A swivelling control console hangs on an arm beside a machine bed. This part gives the arm's flange a firm seat on the bed's side.

Datum: the centre of the cable passage; u to the rear, v up.

- Bed: a steel box beam with a 5 mm wall. Its side runs from v = -119 to +31, with a 10 mm radius at each edge.
- Arm flange: 10 mm thick, held by four M10 x 20 screws at u = 80 and 142, v = -74 and -4. It must come off again. At the height of the cable passage it reaches forward to u = -89.
- Three cables of 11, 7 and 5 mm pass through the datum in a sleeve of 30 mm outside diameter.
- A sheet cover on the bed, 1.5 mm thick, ends at u = -40 and must stay removable. Six M5 x 10 screws hold it, one of them at u = -75, v = 1.
- Worst load: about 1.5 kN of pull in one screw, when someone leans on the console with 200 N.
- Coolant mist; 120 a year.

An M10 thread in the beam's own 5 mm wall would have little more than three turns. A 12 mm plate welded to the beam gives the screws their full 10 mm of engagement and spreads their pull over the wall.

The plate is laser cut from S235, so that it welds to the beam and is painted with it. The four M10 threads are tapped in a jig.

It measures 195 x 122 mm, from u = -30 to 165 and v = -94 to 28. That surrounds the screws and the cable passage with at least 12 mm of metal, and its front edge stays 10 mm clear of the sheet cover. The 32 mm hole lines up with the one in the beam, so a single sleeve protects the cables through both. The corners have a 5 mm radius.

The flange stands 10.5 mm in front of the sheet cover and hides the screw at u = -75, so that no key reaches it while the arm is on. The designers of the cover and the bed are asked to leave out that M5 screw, with its hole in the cover and its thread in the beam; the other five hold the cover.

The beam's flat side ends at v = 21, so the plate's top edge, at v = 28, stands 2.9 mm off the beam's rounded edge. A plain fillet would only bridge this gap; the drawing asks for a first run that fills it down to the beam, and a fillet over that.

The model, in CadQuery:

```python
"""Arm pad. Welded to the left side beam; its origin is on the cable way."""

import cadquery as cq

DRAIN_HOLE = 32
ARM_PAD_T = 12
ARM_PAD_YS = (150, 345)
ARM_PAD_ZS = (385, 507)  # the top edge stands 2.9 off the beam's rounded edge, and its weld fills the gap
ARM_BOLTS, ARM_WAY, ARM_WAY_D = [(y, z) for y in (260, 322) for z in (405, 475)], (180, 479), DRAIN_HOLE

result = (
    cq.Workplane("XY")
    .box(ARM_PAD_YS[1] - ARM_PAD_YS[0], ARM_PAD_ZS[1] - ARM_PAD_ZS[0], ARM_PAD_T, centered=False)
    .translate((ARM_PAD_YS[0] - ARM_WAY[0], ARM_PAD_ZS[0] - ARM_WAY[1], 0))
    .edges("|Z")
    .fillet(5)
    .faces(">Z")
    .workplane(origin=(0, 0, 0))
    .pushPoints([(y - ARM_WAY[0], z - ARM_WAY[1]) for y, z in ARM_BOLTS])
    .hole(10)
    .pushPoints([(0, 0)])
    .hole(ARM_WAY_D)
)
```
